- Ten wafer frames slide into a rack from the front. Two of these, one on each side, stop them all at the same depth.
- Datum: the rack's back edge, its middle plane and the surface it stands on.
- Frame rim: 228 mm diameter, 1.2 mm thick. Its centre must stop 106.25 mm from the back, on the middle plane.
- Levels: undersides at heights of 22.5 to 247.5 mm, every 25 mm.
- Mounting plane: rib tips 101 mm from the middle plane. M3 screws come through at 36 mm from the back, at heights of 40, 140 and 240 mm.
- Load: 16 N from all frames together with the rack on its back.
- The rim mustn't be scratched.
- 600 a year.

One straight bar per side serves all ten levels, so their stopping depth depends on a single edge. I use drawn 10 × 8 mm flat in 6061-T6, milled to 250 mm; it spans heights of 15 to 265 mm and so covers every frame.

The two long edges on the free face are rounded to 1 mm, so the rim meets a curve and not a corner. With the bar centred 36 mm from the back, that curve's centre lies 66.25 mm behind the frame's centre and 94 mm to the side. That is 115 mm away: the 114 mm rim radius plus the 1 mm rounding, so the frame stops where it should.

Three M3 threads go right through the 8 mm thickness, at the middle and 100 mm either side. The bar is symmetrical, so it fits either side and either way up.

The part in FreeCAD (millimetres):

```python
"""Rear stop, lying on its mounting face.

The origin is the middle of that face: in the rack, 36 mm from the back, 101 mm from the middle plane and 140 mm up.
x runs along the rack's height, z toward its middle plane.
"""

import FreeCAD as App
import Part
from FreeCAD import Vector

M3 = 3
STOP_L = 250
STOP_W = 10
STOP_T = 8
STOP_R = 1
STOP_HOLES = (-100, 0, 100)

stop = Part.makeBox(STOP_L, STOP_W, STOP_T, Vector(-STOP_L / 2, -STOP_W / 2, 0))

# the two long top edges
top_edges = [
    e for e in stop.Edges
    if abs(e.CenterOfMass.z - STOP_T) < 1e-6 and abs(e.CenterOfMass.x) < 1e-6
]
stop = stop.makeFillet(STOP_R, top_edges)

for x in STOP_HOLES:
    stop = stop.cut(Part.makeCylinder(M3 / 2, STOP_T + 2, Vector(x, 0, -1)))

result = stop
Part.show(result)
```
